A porcelain bushing is held down on a transformer's cover by its foot, 110 mm across, whose top lies 22 mm above the cover and carries a 1.5 mm cushion; above the foot the body is 74 mm across, and from about 88 mm up a shed of 130 mm overhangs it. Four M10 studs, 50 mm long, stand on a 123 mm circle, each with a spacer that ends at 23.5 mm, and the nuts have 20 mm washers. Design what presses the foot down evenly against about 5 kN from the rubber gasket below, and can be fitted with the bushing in place, outdoors, on 1,800 bushings a year.

The shed is wider than the foot, so no closed ring that grips the foot can pass over it. I split the ring into two equal halves that come in from the side.

Each half has an outside diameter of 150 mm and a bore of 80 mm, 3 mm clear of the porcelain body all round, and bears on the outer 15 mm of the foot. The split runs through two of the studs. Each half therefore has one full 11 mm hole and two half holes, and the washers there press both halves. Held at three places, a half can't tip. A 1 mm gap keeps the halves from meeting before they seat.

The ring is 10 mm S355, laser-cut, deburred and zinc plated. Between studs 87 mm apart, 1.25 kN gives a moment of 13.6 Nm. Even through a stud hole, with 24 mm of width left, that is only 34 MPa.

The model, in build123d:

```python
"""HV clamp, one of its two equal halves. z = 0 is its underside, 23.5 above the cover. The halves part through two studs and share their washers. Each is so pressed at three places round its seat, and can't tip"""

from build123d import *

hv_stud_circle = 123
hv_ring_d = 150
hv_ring_bore = 80
hv_ring_t = 10
clearance = {8: 9, 10: 11, 12: 13.5, 16: 17.5, 30: 31}
UP = (Align.CENTER, Align.CENTER, Align.MIN)


def ring(outside, bore, height):
    with BuildPart() as part:
        Cylinder(outside / 2, height, align=UP)
        Hole(bore / 2)
    return part.part


def half_ring(outside, t, gap):
    with BuildPart() as half:
        add(ring(outside, hv_ring_bore, t))
        split(bisect_by=Plane.YZ.offset(gap / 2))
    return half.part


with BuildPart() as clamp:
    add(half_ring(hv_ring_d, hv_ring_t, gap=1))
    with PolarLocations(hv_stud_circle / 2, 3, -90, 270):
        Hole(clearance[10] / 2)

result = clamp.part
```
